The upper jaw of a pair of pocket pliers must stand rigid in the body while a lever with the lower jaw turns on the same 3.95 mm pivot pin. From that pin, x toward the nose and y up, a second pin of 2.95 mm stands at (15.2, 6.8); the slot is 5.5 mm wide, and the lever's boss, 7.5 mm in radius, and its blade need the far half. Shut, the lower jaw meets this one at y = -0.8 with teeth of 0.99 mm pitch from x = 27.4 to 44.3, a toothed hollow from 18.8 to 27.4 and a cutting edge in mid-thickness from (8, -0.3) to (18.2, -1.4), and the lever's shoulder, then 100 degrees round from the x axis, must be stopped after 40 degrees of opening; the hand gives 250 N at 75 mm behind the pivot, in rain and sweat, on 100,000 a year.

Teeth, hollow, half lap and a tapering nose on one small piece suit investment casting. In 420 it is hardened to 50 HRC, which serves teeth and cutter alike. Holes, joint face, flanks and bevel are finished afterwards.

Two pins stop it from turning. The second takes 250 x 75 / 16.65 = 1.13 kN, or 68 MPa on a hole 3 mm wide and 5.5 mm long.

Round the pivot and along the cutter only the near half is left, 2.75 mm thick. Its blade has a 60 degree edge on the joint face and passes the other by 0.4 mm when shut. The bevel runs on 0.8 mm into the hollow, so no fin stands at its end.

The back face lies at 60 degrees and meets the lever's shoulder after 40. At the nose the force is 250 x 75 / 44 = 426 N; over the hollow, where 7 mm of depth is left, that bends the jaw at about 190 MPa, rising to roughly 300 MPa toward the thin tip. From x = 29 the flanks taper to 3.6 mm at the tip.

The part in FreeCAD (millimetres):

```python
"""Fixed jaw."""

import math
import FreeCAD as App
import Part
from FreeCAD import Vector

LINER_T = 1.0
LAYER_T = 2.25
JAW_T = 2 * LAYER_T + LINER_T
PIVOT = (0, 0)
PIVOT_D = 4.0
ANCHOR = (15.2, 6.8)
ANCHOR_D = 3.0
JAW_HOLES = [(PIVOT, PIVOT_D), (ANCHOR, ANCHOR_D)]
JAW_Y = -0.8
JAW_TOP = 11.2
TIP_X = 44.3
TIP_T = 3.6
TAPER_X = 29
EDGE_R = 0.6
OVAL_X, OVAL_HALF = 23.1, [(0, 2.2), (0.85, 2.9), (1.8, 1.9), (2.6, 2.5), (3.5, 1.5), (4.3, 1.5)]
OVAL = [(OVAL_X - x, y) for x, y in OVAL_HALF[:0:-1]] + [(OVAL_X + x, y) for x, y in OVAL_HALF]
FINE_COUNT, FINE_DEPTH = 17, 0.45
FINE_PITCH = (TIP_X - OVAL[-1][0]) / FINE_COUNT
FINE = [(OVAL[-1][0] + k * FINE_PITCH / 2, JAW_Y + (-1) ** k * FINE_DEPTH / 2) for k in range(2 * FINE_COUNT + 1)]
UPPER_CUTTER, CUTTER_ANGLE, CUTTER_RELIEF = [(8, -0.7), (18.2, -1.8)], 60, 2.3
CUTTER_WAY = (Vector(*UPPER_CUTTER[1], 0) - Vector(*UPPER_CUTTER[0], 0)).normalize()
RUN_OUT = 0.8  # the bevel runs on past the end of the blade, into the oval
UPPER_EDGE = (Vector(*UPPER_CUTTER[0], 0), Vector(*UPPER_CUTTER[1], 0) + CUTTER_WAY * RUN_OUT)
BOSS_R = 7.5
ROOT_R = 0.5
BACK_ANGLE = 60
LAP_R = BOSS_R + ROOT_R


def polar(r, angle):
    return r * math.cos(math.radians(angle)), r * math.sin(math.radians(angle))


def prism(points, way):
    """The closed polygon through the points, extruded along a vector."""
    return Part.Face(Part.makePolygon([*points, points[0]])).extrude(way)


def bevel(edge, angle):
    """What is ground off along an edge: the metal lies to its left and rises from the middle plane."""
    start, end = edge
    ahead = (end - start).normalize()
    left = Vector(-ahead.y, ahead.x, 0)
    rise = JAW_T / 2 + 0.1
    run = rise / math.tan(math.radians(angle))
    profile = [(-run / 5, -rise / 5), (run, rise), (-run / 5, rise)]
    return prism([start + left * x + Vector(0, 0, z) for x, z in profile], end - start)


def taper(x0, x1, t0, t1):
    """The two wedges that thin a piece from t0 at x0 to t1 at x1."""
    profile = [(2 * x0 - x1, t0 - t1 / 2), (2 * x1 - x0, t1 - t0 / 2), (2 * x1 - x0, t0)]
    wedge = prism([Vector(x, -25, z) for x, z in profile], Vector(0, 50, 0))
    return wedge.fuse(wedge.mirror(Vector(0, 0, 0), Vector(0, 0, 1)))


def upright(shape, x, y):
    """Selects the upright edge at a corner of the outline."""
    return min(shape.Edges, key=lambda e: e.CenterOfMass.distanceToPoint(Vector(x, y, 0)))


def middle_normal(face):
    u0, u1, v0, v1 = face.ParameterRange
    return face.normalAt((u0 + u1) / 2, (v0 + v1) / 2)


# The room, on the lower side, for the other member's boss and blade
lap = Part.makeCylinder(LAP_R, JAW_T, Vector(0, 0, -JAW_T))
lap = lap.fuse(
    Part.makeBox(OVAL[0][0], BOSS_R, JAW_T, Vector(0, JAW_Y + CUTTER_RELIEF - BOSS_R, -JAW_T))
).removeSplitter()
lap = lap.makeFillet(ROOT_R, [e for e in lap.Edges if e.CenterOfMass.z > -0.01])

back = [(JAW_TOP / math.tan(math.radians(BACK_ANGLE)), JAW_TOP), (19, JAW_TOP), (TIP_X, 0.8)]
oval = [(x, JAW_Y + y) for x, y in OVAL]

outline = [PIVOT, *back, *FINE[::-1], *oval[::-1], *UPPER_CUTTER[::-1]]
jaw = prism([Vector(x, y, -JAW_T / 2) for x, y in outline], Vector(0, 0, JAW_T))
jaw = jaw.makeFillet(10, [upright(jaw, *back[1])])
jaw = jaw.makeFillet(1, [upright(jaw, *back[2])])
jaw = jaw.fuse(Part.makeCylinder(BOSS_R, JAW_T, Vector(0, 0, -JAW_T / 2))).removeSplitter()
jaw = jaw.makeFillet(ROOT_R, [upright(jaw, *polar(BOSS_R, BACK_ANGLE))])
jaw = jaw.cut(taper(TAPER_X, TIP_X, JAW_T, TIP_T))

# The edges of the back, along both flanks
back_faces = [f for f in jaw.Faces if f.CenterOfMass.x > BOSS_R and middle_normal(f).y > 0.8]
jaw = jaw.makeFillet(EDGE_R, [e for f in back_faces for e in f.Edges if abs(e.CenterOfMass.z) > 1])

jaw = jaw.cut(lap).cut(bevel(UPPER_EDGE, CUTTER_ANGLE))
for place, d in JAW_HOLES:
    jaw = jaw.cut(Part.makeCylinder(d / 2, 2 * JAW_T, Vector(*place, -JAW_T)))

result = jaw
Part.show(result)
```
